This ring joins a robot's forearm to the gearbox that rolls it. Datum: the gearbox's output face at z 0, forearm toward +z, mm; angles from +x.
- Output hub: 190 diameter; twelve M10 threads in three groups on a 158 circle, 8 and 24° either side of 60, 180 and 300°; an 8 dowel at radius 58, at 180°, stands 10 proud. Three pockets in the hub's face are open to the grease, so this joint takes liquid sealant. The fixed case round the hub ends at z −6.
- Forearm: flange 268 across, seated at z 18, with a bore 190 × 8 deep. Its sixteen M10 screws come from the forearm's side on a 246 circle, evenly spaced from 11.25°.
- A fixed 50 tube passes through the middle. A 50 × 72 × 8 shaft seal runs on it and keeps the gearbox's grease in.
- A ball bearing, 85 outside and 10 wide, starts at z 0 with a 2 mm wave spring behind it; its outer ring slides.
- Setting gauge: with the joint at zero, its 6 pin enters the rim from the side, 8 deep, at z 6 and 180°.
- Torque 2.7 kN m at peak; bending 19 kN m in a crash.
- Yearly need: 600.

Nearly every interface is round and shares one axis, so the ring is turned from C45, then drilled, and slotted from behind.

A 5 mm deep recess centres it on the hub, and its underside clears the fixed case by 1 mm. A spigot 7 mm high centres the forearm. The bearing seat opens at the back and the seal seat at the front, with a 56 mm bore between them that clears the tube by 3 mm.

The crash bending pulls a hub screw with 2 × 19,000 / (12 × 0.079) = 40 kN, and a forearm screw with 2 × 19,000 / (16 × 0.123) = 19 kN. An M10 of class 12.9 holds about 56. The hub screws' heads are sunk and grip 12 mm of steel; the forearm's threads run right through the rim. The dowel's slot, 10 × 8.06 mm, points at the axis, so it sets the angle without fighting the recess.

The model, in build123d:

```python
"""Forearm adapter."""

import math
from collections import namedtuple
from build123d import *

STOCK = 4  # not used by this ring's cuts
LEAD = 1  # lead-in chamfer of seats
PLAY = 0.06  # off the diameter of pilots and pins
RING_SLIP = 0.02
PITCH = {3: 0.5, 4: 0.7, 5: 0.8, 6: 1, 8: 1.25, 10: 1.5, 12: 1.75, 16: 2, 20: 2.5}
CLEAR = {3: 3.4, 4: 4.5, 5: 5.5, 6: 6.6, 8: 9, 10: 11, 12: 13.5, 16: 17.5}
SINK = {5: 10, 6: 11, 8: 15, 10: 18, 12: 20, 16: 26}
DOWEL_D = 8
DOWEL_SLOT, DOWEL_SLOT_DEPTH, DOWEL_SLOT_R = (DOWEL_D + 2, DOWEL_D + PLAY), 11, 3.5  # in each link, for the dowel of its carrier
ZERO_D, ZERO_DEPTH = 6, 8
WAY = {"+X": Vector(1, 0, 0), "-X": Vector(-1, 0, 0), "+Y": Vector(0, 1, 0), "-Y": Vector(0, -1, 0), "+Z": Vector(0, 0, 1), "-Z": Vector(0, 0, -1)}
Reducer = namedtuple("Reducer", "od pcd count screw body length front back hub hub_pcd cluster hub_screw through case_tapped bore sun planet dowel ratio rated kg")
R4 = Reducer(od=290, pcd=268, count=16, screw=10, body=236, length=80, front=20, back=42, hub=190, hub_pcd=158, cluster=(-24, -8, 8, 24), hub_screw=10,
             through=False, case_tapped=False, bore=80, sun=76, planet=48, dowel=58, ratio=36.75, rated=1180, kg=24)
CRANKS = (0, 120, 240)
Stage = namedtuple("Stage", "pinion wheel width hub pcd flange bearing tube tube_bore tube_length tube_flange tube_pcd")
S4 = Stage(pinion=27, wheel=78, width=20, hub=38, pcd=92, flange=110, bearing=(65, 85, 10), tube=50, tube_bore=42, tube_length=180, tube_flange=78, tube_pcd=66)
WAVE_SPRINGS = {1: (124, 117, 0.8, 2.5, 6), 4: (84, 79, 0.6, 2, 6), 5: (46.6, 39.2, 0.6, 2.2, 4)}  # outside, bore, sheet, fitted height, waves: behind one outer ring, they take up the end float
J4_FACE = 267
ADAPTER_D, ADAPTER_X, ADAPTER_SPIGOT = 268, 285, 190
FOREARM_PCD = 246
FOREARM_SCREWS = [22.5 * k + 11.25 for k in range(16)]


def outline(corners, plane=Plane.XY):
    """A polygon of (u, v) or (u, v, radius) corners."""
    with BuildSketch() as sketch:
        area = sum(a[0] * b[1] - a[1] * b[0] for a, b in zip(corners, [*corners[1:], corners[0]]))
        Polygon(*[c[:2] for c in (corners if area > 0 else corners[::-1])], align=None)
        for u, v, radius in (c for c in corners if len(c) > 2 and c[2]):
            fillet(sketch.vertices().sort_by_distance((u, v, 0))[0], radius)
    return plane * sketch.sketch


def turned(corners, plane=Plane.XY):
    """A body of (radius, z) corners, revolved about the plane's normal."""
    with BuildPart() as body:
        revolve(outline(corners, Plane.XZ), Axis.Z)
    return plane * body.part


def ring(outside, bore, z0, z1, plane=Plane.XY):
    return turned([(bore / 2, z0), (outside / 2, z0), (outside / 2, z1), (bore / 2, z1)], plane)


def oblong(u, v, length, width, radius=0):
    return [(u + a * length / 2, v + b * width / 2, radius) for a, b in ((-1, -1), (1, -1), (1, 1), (-1, 1))]


def wall(corners, axis, start, end, edge=0, taper=0):
    """An outline drawn across an axis (X: y, z; Y: x, z; Z: x, y) and extruded along it, with its rims rounded."""
    plane = {"X": Plane.YZ.offset(start), "Y": Plane.XZ.offset(-start), "Z": Plane.XY.offset(start)}[axis]
    with BuildPart() as body:
        extrude(outline(corners, plane), abs(end - start), dir=WAY[("+" if end > start else "-") + axis], taper=taper)
        if edge:
            faces = body.faces().sort_by(getattr(Axis, axis))
            fillet(faces[0].edges() + faces[-1].edges(), edge)
    return body.part


def polar(radius, angle):
    return radius * math.cos(math.radians(angle)), radius * math.sin(math.radians(angle))


def spots(plane, points, z=0):
    return [plane.from_local_coords((u, v, z)) for u, v in points]


def circle_of(plane, pcd, angles, z=0):
    return spots(plane, [polar(pcd / 2, a) for a in angles], z)


def hub_circle(r, plane, z=0):
    return circle_of(plane, r.hub_pcd, [crank + 60 + a for crank in CRANKS for a in r.cluster], z)


def dowel_spot(r, plane, z=0):
    return circle_of(plane, 2 * r.dowel, [180], z)


Flat = namedtuple("Flat", "name way at size height radius turn cored", defaults=(2 * STOCK + 2, 11, 0, False))  # an oblong pad or pocket
Groove = namedtuple("Groove", "name way at length d height turn")  # the way of a T-slot cutter along a pocket's wall
Seat = namedtuple("Seat", "name way at d height bore cored fit", defaults=(0, False, False))  # a round recess; bore: what is open in its floor
Back = namedtuple("Back", "name way at d bore height")  # a flange's far face
Holes = namedtuple("Holes", "name way points d depth kind", defaults=("drill",))  # drill, point (blind), sink, bore, ream, tap; the last two also "through"


def facing(way, at=(0, 0, 0)):
    return Plane(at, WAY["+Y" if "X" in way else "+X"], WAY[way]) if isinstance(way, str) else Plane(at, z_dir=way)


def tap_drill(h):
    """Diameter and full depth of the hole that is drilled before tapping or reaming."""
    if "ream" in h.kind:
        return round(h.d - 0.2, 1), h.depth + 0.5 * (h.kind == "ream")
    return round(h.d - PITCH[h.d], 2), h.depth + (3 * PITCH[h.d] if h.kind == "tap" else 0)


def cutters(f):
    if isinstance(f, Holes):
        corners = [(0, 0.5), (f.d / 2, 0.5), (f.d / 2, -f.depth), (0, -f.depth)]
        if f.kind == "bore":
            corners[1:2] = [(f.d / 2 + LEAD + 0.5, 0.5), (f.d / 2, -LEAD)]
        if f.kind == "point":
            corners[3] = (0, -f.depth - 0.3 * f.d)
        if f.kind in ("tap", "ream"):
            d, depth = tap_drill(f)
            corners[3:] = [(d / 2, -f.depth), (d / 2, -depth), (0, -depth)]
        hole = turned(corners)
        return [facing(f.way, p) * hole for p in f.points]
    plane = facing(f.way, f.at)
    if isinstance(f, Flat):
        return [plane.location * Rot(0, 0, f.turn) * wall(oblong(0, 0, *f.size, f.radius), "Z", 0, f.height)]
    if isinstance(f, Groove):
        with BuildPart() as groove:
            with BuildSketch():
                SlotOverall(f.length, f.d, rotation=90 + f.turn)
            extrude(amount=f.height)
        return [plane * groove.part]
    if isinstance(f, Back):
        return [ring(f.d + 4 * STOCK, f.bore, -f.height, 0, plane)]
    if isinstance(f, Seat) and f.fit:
        return [turned([(0, 0), (f.d / 2, 0), (f.d / 2, f.height - LEAD), (f.d / 2 + LEAD, f.height), (0, f.height)], plane)]
    return [ring(f.d, 0, 0, f.height, plane)]


def machine(features):
    """Cuts the features from the part that is being built."""
    add([cutter for f in features for cutter in cutters(f)], mode=Mode.SUBTRACT)


def dowel_slot(way, r, unit):
    """It points at the axis: the pilot alone centres the link, and the dowel only clocks it."""
    turn = round(facing(way).x_dir.get_signed_angle(unit.x_dir, WAY[way]), 3) % 180
    return Flat("dowel slot", way, dowel_spot(r, unit, DOWEL_SLOT_DEPTH)[0], DOWEL_SLOT, DOWEL_SLOT_DEPTH, DOWEL_SLOT_R, turn)


def zero_hole(way, at):
    # One on each side of every joint: the two pins of the setting gauge enter them only with the axis at zero
    return Holes("zero hole", way, [at], ZERO_D, ZERO_DEPTH, "ream")


ADAPTER_T, ADAPTER_TOP, ADAPTER_GRIP = ADAPTER_X - J4_FACE, ADAPTER_X - J4_FACE + 7, 12
TUBE_SEAL, J4_SEAT_DEPTH = (S4.tube, 72, 8), S4.bearing[2] + WAVE_SPRINGS[4][3]
FOREARM_ADAPTER_PROFILE = [
    (R4.hub / 2 + LEAD, -5), (ADAPTER_D / 2 - LEAD, -5), (ADAPTER_D / 2, LEAD - 5), (ADAPTER_D / 2, ADAPTER_T - LEAD), (ADAPTER_D / 2 - LEAD, ADAPTER_T),
    ((ADAPTER_SPIGOT - PLAY) / 2, ADAPTER_T), ((ADAPTER_SPIGOT - PLAY) / 2, ADAPTER_TOP - LEAD), (ADAPTER_SPIGOT / 2 - LEAD, ADAPTER_TOP),
    (TUBE_SEAL[1] / 2 + 0.5, ADAPTER_TOP), (TUBE_SEAL[1] / 2, ADAPTER_TOP - LEAD), (TUBE_SEAL[1] / 2, ADAPTER_TOP - TUBE_SEAL[2]), (28, ADAPTER_TOP - TUBE_SEAL[2]),
    (28, J4_SEAT_DEPTH + 1), (S4.bearing[1] / 2 - 4, J4_SEAT_DEPTH + 1), (S4.bearing[1] / 2 - 4, J4_SEAT_DEPTH), ((S4.bearing[1] + RING_SLIP) / 2, J4_SEAT_DEPTH),
    ((S4.bearing[1] + RING_SLIP) / 2, 0.5), (S4.bearing[1] / 2 + 0.5, 0), (R4.hub / 2, 0), (R4.hub / 2, LEAD - 5)]
FOREARM_ADAPTER_CUTS = [
    Holes("carrier screw heads", "+Z", hub_circle(R4, Plane.XY, ADAPTER_TOP), SINK[R4.hub_screw], ADAPTER_TOP - ADAPTER_GRIP, "sink"),
    Holes("carrier screws", "+Z", hub_circle(R4, Plane.XY, ADAPTER_GRIP), CLEAR[R4.hub_screw], ADAPTER_GRIP),
    dowel_slot("-Z", R4, Plane.XY),
    Holes("forearm screws", "+Z", circle_of(Plane.XY, FOREARM_PCD, FOREARM_SCREWS, ADAPTER_T), 10, ADAPTER_T + 5, "tap through"),
    zero_hole("-X", (-ADAPTER_D / 2, 0, 6)),
]
profile = FOREARM_ADAPTER_PROFILE
cuts = FOREARM_ADAPTER_CUTS

with BuildPart() as piece:
    revolve(outline(profile, Plane.XZ), Axis.Z)
    if cuts:
        machine(cuts)

result = piece.part
```
